Each drive wheel of a 72 kg indoor robot moves up and down on two vertical 12 mm rods, and this part carries the wheel's fixed axle along them. Take the axle's centre, in the plane of the rods, as datum. The rods stand 55 mm ahead and behind, and run in four bought bushes, 14 mm outside and 15 long. The axle is 17 mm thick with level flats 14 apart; a cap 54 x 32 mm clamps it from below with four M6 screws on 36 x 16 mm, which reach 10.5 mm above the axle's centre. A 4 mm washer fills the space between this part and the axle's shoulder, 20 mm outboard. Springs 21 mm across, round the rods, press down from a bridge 100 mm up and are 50 mm long at ride height. At worst the wheel carries 706 N, 43 mm outboard. 2,000 a year.

The offset wheel tries to twist the block on its rods: 706 N x 43 mm = 30 N m. Guide length resists that, so the block is 50 mm high with a bush at each end of both bores. The bushes' centres are 35 mm apart, and each takes 30 / (2 x 0.035) = 430 N, or 2.4 MPa on 12 x 15 mm.

It is 140 x 32 mm on plan. The 32 puts its face 16 mm outboard, where the washer needs it, and leaves 9 mm of metal beside each bush. The 50 mm height also meets the springs at their working length.

I mill it from 6061-T6 flat bar and ream both bores in one set-up, since they must be parallel to slide. A slot 17.2 mm wide and 7 mm deep takes the upper half of the axle, whose flat bears on its ceiling. The M6 threads are 14 mm deep.

The model, in CadQuery:

```python
"""Axle block."""

import cadquery as cq

SIDES = (1, -1)  # the two sides of a centre line
ON_FLOOR = (True, True, False)


def across(*points):
    return [(side * x, y) for x, y in points for side in SIDES]


def grid(x, y, dx, dy):
    return [(x + i * dx / 2, y + j * dy / 2) for i in SIDES for j in SIDES]


AXLE_D = 17
AXLE_FLATS = 14
ROD_X = 55
BUSH_D = 14
BLOCK = (140, 32, 50)
AXLE_SCREWS = grid(0, 0, 36, 16)
AXLE_SLOT = AXLE_D + 0.2
TAP_DRILL, TAPPED = {3: 2.5, 4: 3.3, 6: 5, 8: 6.8}, {4: 10, 6: 14}  # core sizes, and depths of blind threads

block = (
    cq.Workplane("XY")
    .box(*BLOCK, centered=ON_FLOOR)
    .cut(cq.Workplane("XY").box(AXLE_SLOT, BLOCK[1], AXLE_FLATS))
    .faces(">Z")
    .workplane(origin=(0, 0, 0))
    .pushPoints(across((ROD_X, 0)))
    .hole(BUSH_D)
    .edges("%CIRCLE")
    .chamfer(0.5)
)

screws = cq.Workplane("XY").pushPoints(AXLE_SCREWS)
block = block.cut(screws.circle(3).extrude(TAPPED[6]))
block = block.cut(screws.circle(TAP_DRILL[6] / 2).extrude(TAPPED[6] + 4))

result = block
```
